The last gear of a steering servo turns the horn and tells the sensor its angle. Heights are from the lower bearing's underside.
- Bearings: 4 mm bore, 0 to 2; 6 mm bore, 13.5 to 16.
- Driven by an 11-tooth pinion, module 0.3, 20°, shifted out 0.35 module, 6.45 mm away, from 6.0 to 10.65. On the pinion's axis an 8.1 mm wheel turns from 10.65 to 12.85.
- The gear turns in a 10.4 mm room.
- Horn: 25-tooth spline, 5.9 mm across, tip at 20.9, top 4 mm exposed, M3 screw.
- Sensor shaft: acetal, 2.2 mm with flats 1.5 apart, enters 2.15 mm from below, without play.
- Travel must end 90° each way, in a 220° channel of radius 3.55 to 4.45, from 2.0 to 5.8.
- Load: 0.66 N m, and 66 N sideways at the tip.

The centre distance gives 2 × 6.45/0.3 - 11 = 32 teeth. They are shifted in by 0.35 module to suit the pinion and thinned by 0.025 mm for backlash. The face is 4.2 mm.

Wheel, spline, stop and socket in one piece would need many cuts from bar, so I have it metal injection moulded in case-hardening steel. It is then drilled and tapped, hardened below the thread, and ground on the journals.

The neighbouring wheel comes within 2.4 mm of this axis, so the shaft narrows there to a 4.3 mm neck. At stall that sees 660/15.6 = 42 MPa in torsion. A 6.8 mm collar above it supports the upper bearing.

The stop is a 40° lug under the wheel, which leaves 180° of the channel for travel. The socket is 0.04 mm smaller than the sensor's shaft, with a coned mouth, so the shaft presses in and follows without play.

The part in CadQuery (millimetres):

```python
"""Output gear. With stock, it is the moulded blank: journals and tip left over size, and the horn screw's hole only cored.

Here z is counted from the servo's underside; the lower bearing's underside, from which the brief counts, is at z = 14.2."""

from math import acos, atan2, cos, degrees, pi, radians, sin, sqrt, tan
import cadquery as cq

LENGTH = 27.2
DRAFT = 0.5
LEAD_IN = 0.3
SHORT_LEAD = 0.2
PRESSURE_ANGLE = 20
SHIFT = 0.35
ROOT_RISE = 0.55
MESH_5 = (0.3, 11, 32, 0.025)
MODULE, PINION, WHEEL, BACKLASH = MESH_5
SPAN = MODULE * (PINION + WHEEL) / 2
OUTPUT_Y = LENGTH / 2 - 6.0
MAIN_PIN_X = 1.0  # the pins stand in a zigzag, which makes room for larger gears
OUTPUT_AT = cq.Vector(0, OUTPUT_Y)
MAIN_PIN_AT = cq.Vector(MAIN_PIN_X, OUTPUT_Y - sqrt(SPAN ** 2 - MAIN_PIN_X ** 2))
SPLINE_TEETH, SPLINE_D, SPLINE_ROOT_D, SPLINE_TOP = 25, 5.9, 5.3, 35.1  # Futaba 25T horn spline
SPLINE_LAND, SPLINE_TIP_D, SPLINE_CHAMFER = 0.16, 5.1, 0.6
HORN_SCREW_D, HORN_MOUTH_D = 3.0, 3.3  # M3 horn screw
HORN_THREAD, HORN_TAP_DRILL, HORN_HOLE = 5.0, 2.5, 6.5
UPPER_BEARING = (6, 10, 2.5)
UPPER_BEARING_Z = 27.7
LOWER_BEARING, LOWER_BEARING_Z = (4, 7, 2), 14.2  # MR74
FINAL_Z, FINAL_FACE = 20.3, 4.2
HUB_D, NECK_D, COLLAR_D, COLLAR_T = 4.8, 4.3, 6.8, 0.4
SOCKET_FLATS, SOCKET_DEPTH, SOCKET_GRIP = 1.5, 2.4, 0.04  # the socket is tight on the sensor's resin shaft, so that nothing is lost at a reversal
STOP_R = 4.25
STOP_ARC = 40
STOP_Z = 16.5
POT_SHAFT_D = 2.2
SLOPE = tan(radians(DRAFT))


def level(z):
    return cq.Workplane("XY", origin=(0, 0, z))


def polar(r, angle):
    return r * cos(angle), r * sin(angle)


def heading(start, end):
    """The angle from +x at which one axis is seen from another."""
    return degrees(atan2(end.y - start.y, end.x - start.x))


def toothed(z, module, teeth, shift, first, thinner=0.0):
    """Involute teeth with a full round root in each gap, the first of them so many degrees from +x."""
    pitch_r, pressure = module * teeth / 2, radians(PRESSURE_ANGLE)
    base_r, root_r, tip_r = pitch_r * cos(pressure), pitch_r + module * (shift - 1.25), pitch_r + module * (shift + 1)
    half = (module * (pi / 2 + 2 * shift * tan(pressure)) - thinner) / (2 * pitch_r) + tan(pressure) - pressure
    start_r = max(base_r, root_r + ROOT_RISE * module)
    radii = [start_r + (tip_r - start_r) * share for share in (0, 0.05, 0.25, 0.6, 1)]
    flank = [(r, half - tan(acos(base_r / r)) + acos(base_r / r)) for r in radii]
    foot, land = flank[0][1], flank[-1][1]
    outline = level(z).moveTo(*polar(start_r, radians(first) - foot))
    for k in range(teeth):
        middle = radians(first) + 2 * pi * k / teeth
        outline = (
            outline
            .spline([polar(r, middle - turn) for r, turn in flank[1:]], includeCurrent=True)
            .threePointArc(polar(tip_r, middle), polar(tip_r, middle + land))
            .spline([polar(r, middle + turn) for r, turn in flank[-2::-1]], includeCurrent=True)
            .threePointArc(polar(root_r, middle + pi / teeth), polar(start_r, middle + 2 * pi / teeth - foot))
        )
    return outline.close()


def turned(points):
    """A half section (radius, height), revolved about z."""
    return cq.Workplane("XZ").polyline(points).close().revolve(360, (0, 0), (0, 1))


def stop_sector(z):
    """A sector centred on +y, with the same draft for the lug and for its channel."""
    grown = (z - STOP_Z) * SLOPE
    radius = STOP_R + grown
    half_arc = radians(STOP_ARC) / 2 + grown / (LOWER_BEARING[1] / 2)
    return (
        level(z)
        .moveTo(0, 0)
        .lineTo(*polar(radius, pi / 2 - half_arc))
        .threePointArc((0, radius), polar(radius, pi / 2 + half_arc))
        .close()
        .val()
    )


def spline_outline(z):
    """V serrations, drawn a little taller than the shaft, which gives them their tips."""
    step, land = 360 / SPLINE_TEETH, degrees(SPLINE_LAND / SPLINE_D)
    corners = ((SPLINE_D + 0.02, -land), (SPLINE_D + 0.02, land), (SPLINE_ROOT_D, step / 2 - land / 2), (SPLINE_ROOT_D, step / 2 + land / 2))
    points = [polar(d / 2, radians(90 + k * step + turn)) for k in range(SPLINE_TEETH) for d, turn in corners]
    return level(z).polyline(points).close()


stock = 0.0

lower_r, upper_r = LOWER_BEARING[0] / 2 + stock, UPPER_BEARING[0] / 2 + stock
hub_z, collar_z, journal_top = LOWER_BEARING_Z + LOWER_BEARING[2], UPPER_BEARING_Z - COLLAR_T, UPPER_BEARING_Z + UPPER_BEARING[2]
spline_z = journal_top + LEAD_IN

# Spline, chamfered at its tip
spline = spline_outline(spline_z).extrude(SPLINE_TOP + stock - spline_z).intersect(turned([
    (0, spline_z), (SPLINE_D / 2, spline_z), (SPLINE_D / 2, SPLINE_TOP - SPLINE_CHAMFER),
    (SPLINE_TIP_D / 2, SPLINE_TOP), (SPLINE_TIP_D / 2, SPLINE_TOP + 1), (0, SPLINE_TOP + 1),
]))

# Journals, hub, the neck that the fourth wheel runs in, and the final gear
shaft = turned([
    (0, LOWER_BEARING_Z), (lower_r - LEAD_IN, LOWER_BEARING_Z), (lower_r, LOWER_BEARING_Z + LEAD_IN), (lower_r, hub_z),
    (HUB_D / 2, hub_z), (HUB_D / 2, FINAL_Z), (NECK_D / 2, FINAL_Z), (NECK_D / 2, collar_z),
    (COLLAR_D / 2, collar_z), (COLLAR_D / 2, UPPER_BEARING_Z), (upper_r, UPPER_BEARING_Z), (upper_r, journal_top),
    (SPLINE_D / 2 + 0.01, spline_z), (0, spline_z),
])
# The final gear has a gap toward its pinion
first_tooth = heading(OUTPUT_AT, MAIN_PIN_AT) + 180 / WHEEL
final_gear = toothed(FINAL_Z, MODULE, WHEEL, -SHIFT, first_tooth, thinner=BACKLASH).extrude(FINAL_FACE)

# Stop lug, and the socket for the potentiometer's shaft
lug = cq.Workplane(obj=cq.Solid.makeLoft([stop_sector(STOP_Z), stop_sector(FINAL_Z)], True))
socket = (
    level(LOWER_BEARING_Z)
    .circle((POT_SHAFT_D - SOCKET_GRIP) / 2)
    .extrude(SOCKET_DEPTH)
    .intersect(level(LOWER_BEARING_Z).rect(2 * POT_SHAFT_D, SOCKET_FLATS - SOCKET_GRIP).extrude(SOCKET_DEPTH))
)
socket_mouth = turned([
    (0, LOWER_BEARING_Z), (POT_SHAFT_D / 2 + SHORT_LEAD, LOWER_BEARING_Z),
    (SOCKET_FLATS / 2 - 0.05, LOWER_BEARING_Z + 0.5), (0, LOWER_BEARING_Z + 0.5),
])

# Tapped hole for the horn screw, its thread drawn as a plain bore
if stock:
    horn_hole = level(SPLINE_TOP + stock).circle((HORN_TAP_DRILL - 0.2) / 2).extrude(0.2 - HORN_HOLE, taper=DRAFT)
else:
    horn_hole = turned([
        (0, SPLINE_TOP), (HORN_MOUTH_D / 2, SPLINE_TOP),
        (HORN_SCREW_D / 2, SPLINE_TOP - (HORN_MOUTH_D - HORN_SCREW_D) / 2), (HORN_SCREW_D / 2, SPLINE_TOP - HORN_THREAD),
        (HORN_TAP_DRILL / 2, SPLINE_TOP - HORN_THREAD), (HORN_TAP_DRILL / 2, SPLINE_TOP - HORN_HOLE),
        (0, SPLINE_TOP - HORN_HOLE - HORN_TAP_DRILL / 2 / tan(radians(59))),
    ])

result = (
    shaft
    .union(spline)
    .union(final_gear)
    .union(lug)
    .cut(socket)
    .cut(socket_mouth)
    .cut(horn_hole)
)
```
